The middle section of a small servo motor holds the stator and sheds its heat. Measured from its front end, a laminated steel core of 80.09 diameter and 76 length must sit with its front at 26.5. A front flange enters with a 78.92 spigot and a rear casting, lying on at 129.5, with a 79.92 spigot; both spigots are 4.5 long and each joint takes an O-ring of 1.5 cord. M4 screws reach 12 deep from the front at (40.3, -23.5) and its three quarter-turn copies, and up to 13.5 deep from the rear at (±23, ±38.6). Four mounting screws with 10 mm heads stand outside, on the diagonals 50 from the axis. Everything stays within a 100 mm square. The core reacts 11.1 N m; the skin may reach 110 °C. We need 10,000 a year.

The section is the same from end to end, so I extrude it in 6063-T6, saw it and bore it in one chucking. It is 88.6 across, with a 4.3 wall at the middle of each side. The corners are cut back to 44.1 from the axis, because the screw heads begin at 45. This leaves a cross with arms 57 wide, and the M4 threads, 15 deep, lie in the arms' thicker ends.

The bore is 80, so the core is gripped with 0.09 interference when the housing is shrunk on. In front it narrows to 79, and this 0.5 step stops the core at 26.5. A recess 2 long at each end leaves 1.24 for the O-ring, a squeeze of 17%. Aluminium outgrows the steel by 0.083 over 90 K, so at 110 °C almost no grip remains and the core needs a bond as well. Two V grooves run along each of the left and right faces.

The part in build123d (millimetres):

```python
"""Housing."""

import math
from build123d import *

TAP_DRILL = {2: 1.6, 3: 2.5, 4: 3.3, 5: 4.2}
FLANGE_T = 9.5
FLANGE_SCREW_AT = (-40.3, 23.5)
HOUSING_W, ARM_W, ARM_R, CORNER_FILLET = 88.6, 57, 1.5, 3
GROOVE = [(44.3, 10), (41.5, 16.5), (44.3, 19.7)]
BELL_AT = 139
HOUSING_L = BELL_AT - FLANGE_T
STATOR_D = 80
SHOULDER_BORE = 79
RING_ROOM = 1.2
RING_DEPTH = 2
HOUSING_THREAD, HOUSING_DRILL = 15, 17.5
STACK_AT = 36
BELL_SCREW_AT = (23, 38.6)


def polar(r, angle):
    return r * math.cos(math.radians(angle)), r * math.sin(math.radians(angle))


def turned(point, angle):
    c, s = polar(1, angle)
    return point[0] * c - point[1] * s, point[0] * s + point[1] * c


def both_sides(half):
    return [*half, *[(-p[0], *p[1:]) for p in reversed(half)]]


def rounded(points, plane=Plane.XY):
    """A sketch of (x, y, radius) corners."""
    with BuildSketch(plane) as outline:
        Polygon(*[p[:2] for p in points], align=None)
        for x, y, radius in points:
            if radius:
                fillet(outline.vertices().sort_by_distance((x, y, 0))[0], radius)
    return outline.sketch


def half_section(points):
    """A sketch of (diameter, z) corners, to revolve about z."""
    with BuildSketch(Plane.XZ) as section:
        Polygon(*[(d / 2, z) for d, z in points], align=None)
    return section.sketch


def tapped(size, depth):
    """A blind tapped hole down from z = 0: the thread at its major diameter, then the rest of the drill."""
    thread, drill = depth
    minor = TAP_DRILL[size]
    with BuildPart() as hole:
        revolve(half_section([(0, 0), (0, -drill - 0.18 * minor), (minor, -drill), (minor, -thread), (size, -thread), (size, 0)]), Axis.Z)
    return hole.part


FLANGE_SCREWS = [turned(FLANGE_SCREW_AT, a) for a in (0, 90, 180, 270)]
BELL_SCREWS = both_sides([(BELL_SCREW_AT[0], -BELL_SCREW_AT[1]), BELL_SCREW_AT])
STACK_SEAT = STACK_AT - FLANGE_T
HOUSING_BORE = [
    (SHOULDER_BORE + 2 * RING_ROOM, 0), (SHOULDER_BORE + 2 * RING_ROOM, RING_DEPTH), (SHOULDER_BORE + 0.6, RING_DEPTH), (SHOULDER_BORE, RING_DEPTH + 0.3), (SHOULDER_BORE, STACK_SEAT),
    (STATOR_D, STACK_SEAT), (STATOR_D, HOUSING_L - RING_DEPTH - 0.3), (STATOR_D + 0.6, HOUSING_L - RING_DEPTH), (STATOR_D + 2 * RING_ROOM, HOUSING_L - RING_DEPTH), (STATOR_D + 2 * RING_ROOM, HOUSING_L)]


def housing_section():
    flat, arm = HOUSING_W / 2, ARM_W / 2
    corner = math.sqrt(flat**2 - arm**2)  # the corners follow the round wall, to clear the mounting screws
    upper = [(*GROOVE[0], 3), (*GROOVE[1], 1.5), (*GROOVE[2], 1), (flat, arm, ARM_R), (corner, arm, CORNER_FILLET), (arm, corner, CORNER_FILLET), (arm, flat, ARM_R + 1)]
    return rounded(both_sides([(x, -y, r) for x, y, r in reversed(upper)] + upper))


with BuildPart() as housing:
    extrude(housing_section(), amount=HOUSING_L)
    revolve(half_section([(0, 0), *HOUSING_BORE, (0, HOUSING_L)]), Axis.Z, mode=Mode.SUBTRACT)
    hole = tapped(4, (HOUSING_THREAD, HOUSING_DRILL))
    with Locations(*[Location((*p, 0), (180, 0, 0)) for p in FLANGE_SCREWS], *[Location((*p, HOUSING_L)) for p in BELL_SCREWS]):
        add(hole, mode=Mode.SUBTRACT)

result = housing.part
```
